When a lifting rope goes slack it can climb out of the sheave at the arm's tip and jam. Two of these pieces per machine, 240 a year, hold it in. The sheave is 97 mm across its rims and carries a 3 mm rope. It turns between two steel cheeks, 5 mm thick, whose inner faces must stay 70 mm apart so that the sheave keeps its end play. Measured from the sheave's axis, each piece is centred 53.5 mm out, where both cheeks have a 5.5 mm hole for an M5 x 12 screw. The rope touches it only when slack.

A plain round bar across the rim does both jobs: it blocks the rope and spaces the cheeks. Its length is the 70 mm between them, faced square at both ends.

The diameter follows from the gap. The rim ends 48.5 mm from the axis, so an 8 mm bar centred at 53.5 mm leaves 1 mm, a third of the rope's thickness. A 6 mm bar would leave 2 mm, and only 0.5 mm of metal round an M5 thread; 8 mm leaves 1.5 mm.

Each end is tapped 10 mm deep, as the screw reaches 7 mm past the cheek. C45 bar bought at its finished diameter needs only facing and tapping on a lathe. Zinc keeps rust off the surface that the rope may rub.

CAD program (FreeCAD, mm):

```python
"""Rope keeper. Keeps a slack rope in the tip sheave's groove.

z runs along the bar from the centre of one end; the sheave's axis lies parallel to it, 53.5 mm away."""

import math
import FreeCAD as App
import Part
from FreeCAD import Vector

M5 = (5, 0.8)
BOOM_SIDE = 70
KEEPER_D = 8
Z = Vector(0, 0, 1)


def tapped(at, along, thread, depth, angle=118):
    """A tapped hole, drilled three pitches deeper than its thread, with its thread at the major diameter and the drill's point."""
    mouth, pitch = thread
    d = round((mouth - pitch) * 10) / 10
    drill_depth = depth + math.ceil(3 * pitch)
    point = d / 2 / math.tan(math.radians(angle / 2))
    return [
        Part.makeCylinder(mouth / 2, depth, at, along),
        Part.makeCylinder(d / 2, drill_depth, at, along),
        Part.makeCone(d / 2, 0, point, at + along * drill_depth, along),
    ]


KEEPER_HOLES = [tapped(Vector(0, 0, 0), Z, M5, 10), tapped(Z * BOOM_SIDE, Z * -1, M5, 10)]

bar = Part.makeCylinder(KEEPER_D / 2, BOOM_SIDE)
for hole in KEEPER_HOLES:
    for cutter in hole:
        bar = bar.cut(cutter)

result = bar.removeSplitter()
Part.show(result)
```
